Each wound tooth of a motor stator needs a piece on both ends that keeps the wire off the steel, guides it and holds the coil in. 720,000 a year, one shape for both ends.

Heights are from the stack's end face, radii from the motor's axis. The tooth is 4.6 mm wide, from radius 17 to the yoke at 24.4; its neighbours stand at 30 degrees. Inside radius 17 it widens into a shoe, whose shoulders slope for 1.2 mm at 55 degrees to the tooth's middle line. There is a 1.5 mm square hole in the yoke at 25.5. Stacking pegs, 1.2 mm across and 0.25 high, stand at 17.7 and 22.8 on one end face; the other has pits there. Slot liners, 0.2 mm thick, run 2 mm past the face along the tooth's flanks.

The coil is 52 turns of 0.56 mm wire. Its ends go to two knurled 1 mm pins, 2.75 mm either side of the middle at 25.5. A circuit board lies at height 7. Stay between radii 16.1 and 27. The winding reaches about 105 °C.

At this number the piece is moulded, in flame-retardant PBT with 30% glass, which stands the winding's heat.

The saddle over the tooth is exactly 4.6 mm wide, so the liners run on along it without a step. It is 2.8 mm high, and its 0.8 mm edges lead the wire round. An outer cheek, 12.4 mm wide and 7 mm high, holds the coil and carries the board; the inner cheek is 4.7 mm high.

A 1.4 mm square peg, 2 mm long, enters the yoke. It is square, but its 0.1 mm of play and 0.4 mm corners still let the piece turn about 11 degrees at the end without stacking pegs, which puts the saddle's inner end about 1.6 mm off the tooth. So the winding jig must hold the outer cheek square to the tooth until the coil is wound. Shallow pits underneath clear the stacking pegs, so the foot lies flat.

Two bosses, 4 mm high, have 0.99 mm holes that grip the pins. Above them the cheek is cut away to let the wire out. Cheeks and bosses have 0.75 degrees of draft, the peg 3.

The model, in FreeCAD:

```python
"""Insulator."""

import math
import FreeCAD as App
import Part
from FreeCAD import Vector

CORE_DRAFT = 3
INTERLOCK = (1.2, 0.25)  # half-sheared pegs, which the die presses into the next sheet: diameter, height
STATOR_BORE = 32
YOKE_Y = 24.4
TOOTH = 4.6
TOOTH_INTERLOCKS = [(0, 17.7), (0, 22.8)]
SHOE_Y = 17
SHOE_SLOPE = 55
SHOE_LONG = 1.2
PEG_Y = 25.5
PEG_HOLE = 1.5  # square; at the end without stacking pegs, the peg's play and round corners still let the insulator turn about 11 degrees
PEG_PLAY = 0.1
PEG_LONG = 2
LINER = 0.2
LINER_OVERHANG = 2  # past each end of the stack, along the insulator
COIL_Y = (SHOE_Y + 0.1, YOKE_Y - LINER)
SADDLE_R = 0.8
SADDLE_HIGH = LINER_OVERHANG + SADDLE_R
OUTER_CHEEK = (12.4, 1, 7)  # width, thickness, height
INNER_CHEEK_HIGH = 4.7
INSULATOR_R = 26.9
INSULATOR_FOOT = 1
PIN = (1, 8)
PIN_X = 2.75
PIN_BOSS = (2.8, 4)
MOULD_DRAFT = 0.75
MOULD_R = 0.4
POTTING_BORE = STATOR_BORE + 0.2


def polar(radius, angle):
    return radius * math.cos(math.radians(angle)), radius * math.sin(math.radians(angle))


PINS = [(-PIN_X, PEG_Y), (PIN_X, PEG_Y)]


def mirrored(side):
    """These corners and their mirror images across x = 0."""
    return [Vector(x, y, 0) for x, y in side] + [Vector(-x, y, 0) for x, y in reversed(side)]


def along_shoe(long):
    """A point down the slope of the tooth's shoe."""
    x, y = polar(long, SHOE_SLOPE - 90)
    return TOOTH / 2 + x, SHOE_Y + y


def inset(high, draft=MOULD_DRAFT):
    """How far a drafted wall leans in over its height."""
    return high * math.tan(math.radians(draft))


def drafted(points, high):
    """A prism with drafted walls on a convex, anticlockwise outline."""
    up = Vector(0, 0, 1)
    top = []
    for before, point, after in zip(points[-1:] + points[:-1], points, points[1:] + points[:1]):
        m = up.cross((point - before).normalize())
        n = up.cross((after - point).normalize())
        top.append(point + (m + n) * (inset(high) / (1 + m.dot(n))) + Vector(0, 0, high))
    return Part.makeLoft([Part.makePolygon(points + points[:1]), Part.makePolygon(top + top[:1])], True, True)


def rounded_square(side, radius, z):
    """A wire round the peg's axis."""
    c = side / 2 - radius
    centres = [(c, c), (-c, c), (-c, -c), (c, -c)]
    arcs = [
        Part.makeCircle(radius, Vector(x, PEG_Y + y, z), Vector(0, 0, 1), 90 * i, 90 * i + 90)
        for i, (x, y) in enumerate(centres)
    ]
    edges = []
    for arc, following in zip(arcs, arcs[1:] + arcs[:1]):
        edges += [arc, Part.makeLine(arc.Vertexes[-1].Point, following.Vertexes[0].Point)]
    return Part.Wire(edges)


def make_insulator():
    """The saddle is as wide as the tooth, so that the liners run on along it."""
    (wide, thick, high), half, shoe = OUTER_CHEEK, TOOTH / 2, along_shoe(SHOE_LONG / 2)
    middle = YOKE_Y + thick / 2

    foot = Part.makeBox(wide, INSULATOR_R, INSULATOR_FOOT, Vector(-wide / 2, YOKE_Y, 0))
    foot = foot.common(Part.makeCylinder(INSULATOR_R, INSULATOR_FOOT))

    # The saddle leads the wire round the tooth's corners
    saddle = Part.makeBox(TOOTH, middle - SHOE_Y, SADDLE_HIGH, Vector(-half, SHOE_Y, 0))
    saddle = saddle.makeFillet(SADDLE_R, [
        e for e in saddle.Edges
        if e.CenterOfMass.z > SADDLE_HIGH - 0.01 and abs(e.CenterOfMass.x) > half - 0.01
    ])

    outer_cheek = drafted(mirrored([(wide / 2, YOKE_Y), (wide / 2, YOKE_Y + thick)]), high)

    inner_cheek = drafted(mirrored([(shoe[0], STATOR_BORE / 2 - 1), shoe, (half - 0.15, COIL_Y[0])]), INNER_CHEEK_HIGH)
    inner_cheek = inner_cheek.cut(
        Part.makeCone(POTTING_BORE / 2, POTTING_BORE / 2 + inset(INNER_CHEEK_HIGH), INNER_CHEEK_HIGH))

    # The pin bosses start inside the outer cheek and end at the insulator's rim
    boss_r, boss_high = PIN_BOSS[0] / 2, PIN_BOSS[1]
    rim = Part.makeCone(INSULATOR_R, INSULATOR_R - inset(boss_high), boss_high)
    rim = rim.common(Part.makeBox(wide, 3 * thick, boss_high, Vector(-wide / 2, middle, 0)))
    bosses = [
        Part.makeCone(boss_r, boss_r - inset(boss_high), boss_high, Vector(x, y, 0)).common(rim)
        for x, y in PINS
    ]

    side, lean = PEG_HOLE - PEG_PLAY, inset(PEG_LONG, CORE_DRAFT)
    peg = Part.makeLoft([
        rounded_square(side, MOULD_R, 0),
        rounded_square(side - 2 * lean, MOULD_R - lean, -PEG_LONG),
    ], True, True)

    insulator = foot.multiFuse([saddle, outer_cheek, inner_cheek, *bosses, peg]).removeSplitter()

    cuts = []
    for x, y in PINS:
        cuts.append(Part.makeBox(
            PIN_BOSS[0] - 0.2, 2 * PIN_BOSS[0], PIN_BOSS[1],
            Vector(x - (PIN_BOSS[0] - 0.2) / 2, y - PIN_BOSS[0], PIN_BOSS[1])))  # lets the wire out to its pin
        cuts.append(Part.makeCylinder((PIN[0] - 0.01) / 2, PIN_BOSS[1], Vector(x, y, INSULATOR_FOOT)))
    for x, y in TOOTH_INTERLOCKS:
        cuts.append(Part.makeCylinder(INTERLOCK[0] / 2 + 0.1, INTERLOCK[1] + 0.1, Vector(x, y, 0)))
    for tool in cuts:
        insulator = insulator.cut(tool)
    return insulator.removeSplitter()


result = make_insulator()
Part.show(result)
```
